Background: a D-sub connector passes through a steel vacuum flange. This is the vacuum half of its body, and it holds a ceramic seal. Depths count from its vacuum face.

- Flange: slot 31.3 x 18.3 mm, full-radius ends, opened to 32 x 19 mm for the first 3 mm. Join flush and vacuum-tight at depth 0.
- Vacuum plug: D opening 16.9 x 8.4 mm, 6 mm deep or more; vented 4-40 UNC screws 25 mm apart, at least 3 mm of thread, no leak path.
- Seal: a D-shaped metal cup from depth 8.0 to 15.8 mm, 19.9 x 11.4 mm at its rim, growing 5.3 ppm/K. Join it tightly at the rim, and leave no closed gas pocket round it.
- Air half: meets this part at depth 15.8 mm, with a D-shaped register 24.8 x 16.3 mm and 0.6 mm high.
- -196 to 450 C, 200 bakes.
- 480 a year.

Stainless 304 welds readily to the flange but grows some 12 ppm/K more than the cup. At 450 C that is 12.2e-6 x 430 x 9.95 = 0.052 mm at each end, so a solid wall would overload the joint. I cut a trench 2.07 mm wide and 4.8 mm deep round the cup's room. It leaves a 0.4 mm skirt that can bend, and the cup's rim is laser-welded to its edge. The trench's outer wall, 24.9 x 16.4 mm, also locates the air half.

The room is 0.03 mm larger than the cup's rim on each side. A 0.7 mm high opening along both long sides lets it pump out.

At the vacuum end the face is sunk 1 mm inside a lip 0.8 mm wide, which melts with little heat. The tapped holes are blind, with 1.6 mm of steel between drill point and trench. At 480 a year I mill it from flat bar, air end first.

CAD program (build123d, mm):

```python
"""Sleeve. Vacuum half of a connector body, weld lip on z = 0."""

from math import radians, tan
from build123d import *

SLOT_L, SLOT_W = 31.3, 18.3
SEAT_STEP, HEAD_H = 0.35, 3  # the step in each slot that holds an insert flush for welding
D_W, D_H, D_R, D_SLOPE = 16.9, 8.4, 2.6, 10
SCREW_SPAN = 25
THREAD_D = 2.845
TAP_DRILL = 2.3
THREAD_MOUTH = 3.1
BLIND_TAP = 6
DRILL_DEPTH = 8
DRILL_POINT = 140
DRILL_TIP = TAP_DRILL / 2 / tan(radians(DRILL_POINT / 2))
D_X, D_Y = D_W / 2 - D_R, D_H / 2 - D_R
D_NARROW_X = D_X - 2 * D_Y * tan(radians(D_SLOPE))
D_CENTRES = [(D_X, D_Y), (-D_X, D_Y), (-D_NARROW_X, -D_Y), (D_NARROW_X, -D_Y)]
SCREWS = [(-SCREW_SPAN / 2, 0), (SCREW_SPAN / 2, 0)]
WELD_GAP, LIP_W, RIM_W, LIP_H = 0.03, 0.8, 0.5, 1
SLEEVE_L = 15.8  # where sleeve and air shell part
CAVITY_DEPTH, NECK_L, NECK_STEP = 7.3, 2, 0.3
BODY_GAP = 0.15
PUMP_GAP, PUMP_L, PUMP_R = 0.7, 15, 3.5  # opens the room round the collar along both long sides
COLD_GAP = 0.03  # feeler foil under the collar's ends while it is tacked; the skirt takes 0.013 of it at -196 C
COLLAR_T = 0.3
COLLAR_GROW = 0.8
FLARE = 0.4
SKIRT_T, SKIRT_H, TRENCH_GROW = 0.4, 4.8, 4  # the thin wall of the sleeve that the collar is welded to
HEAD_STEP = SEAT_STEP - WELD_GAP
CUFF_GROW = COLLAR_GROW + COLLAR_T + FLARE
ROOM_GROW = CUFF_GROW + WELD_GAP
COLLAR_DEPTH = CAVITY_DEPTH + PUMP_GAP
COLLAR_H = SLEEVE_L - COLLAR_DEPTH


def dee(grow=0):
    """The D of the plug face, wide side toward +y."""
    with BuildSketch() as outline:
        Polygon(*D_CENTRES, align=None)
        offset(amount=D_R + grow)
    return outline.sketch


def racetrack(grow=0):
    """The outline of a weld slot."""
    with BuildSketch() as outline:
        SlotOverall(SLOT_L + 2 * grow, SLOT_W + 2 * grow)
    return outline.sketch


def tapped_hole(thread):
    """The room of a 4-40 hole under z = 0."""
    with BuildPart() as hole:
        with BuildSketch(Plane.XZ):
            Polygon((0, 0), (0, -DRILL_DEPTH - DRILL_TIP), (TAP_DRILL / 2, -DRILL_DEPTH), (TAP_DRILL / 2, -thread),
                    (THREAD_D / 2, -thread), (THREAD_D / 2, (THREAD_D - THREAD_MOUTH) / 2), (THREAD_MOUTH / 2, 0), align=None)
        revolve(axis=Axis.Z)
    return hole.part


with BuildPart() as sleeve:
    extrude(racetrack(HEAD_STEP), -HEAD_H)
    extrude(racetrack(-BODY_GAP), NECK_L - SLEEVE_L)
    extrude(racetrack(-NECK_STEP), -SLEEVE_L)
    with BuildSketch():  # sunk face between the weld lip and the rim of the D
        add(racetrack(HEAD_STEP - LIP_W))
        add(dee(RIM_W), mode=Mode.SUBTRACT)
    extrude(amount=-LIP_H, mode=Mode.SUBTRACT)
    extrude(dee(), -SLEEVE_L, mode=Mode.SUBTRACT)
    with BuildSketch(Plane.XY.offset(-SLEEVE_L)):  # the collar's room; the two ends of its floor set the collar's depth
        add(dee(ROOM_GROW))
    extrude(amount=COLLAR_H + COLD_GAP, mode=Mode.SUBTRACT)
    with BuildSketch(Plane.XY.offset(-COLLAR_DEPTH)):
        RectangleRounded(PUMP_L, D_H + 2 * ROOM_GROW, PUMP_R)
    extrude(amount=PUMP_GAP, mode=Mode.SUBTRACT)
    with BuildSketch(Plane.XY.offset(-SLEEVE_L)):  # trench that frees the skirt from the solid steel
        add(dee(TRENCH_GROW))
        add(dee(ROOM_GROW + SKIRT_T), mode=Mode.SUBTRACT)
    extrude(amount=SKIRT_H, mode=Mode.SUBTRACT)
    with Locations(*[(x, y, -LIP_H) for x, y in SCREWS]):
        add(tapped_hole(BLIND_TAP), mode=Mode.SUBTRACT)

result = sleeve.part
```
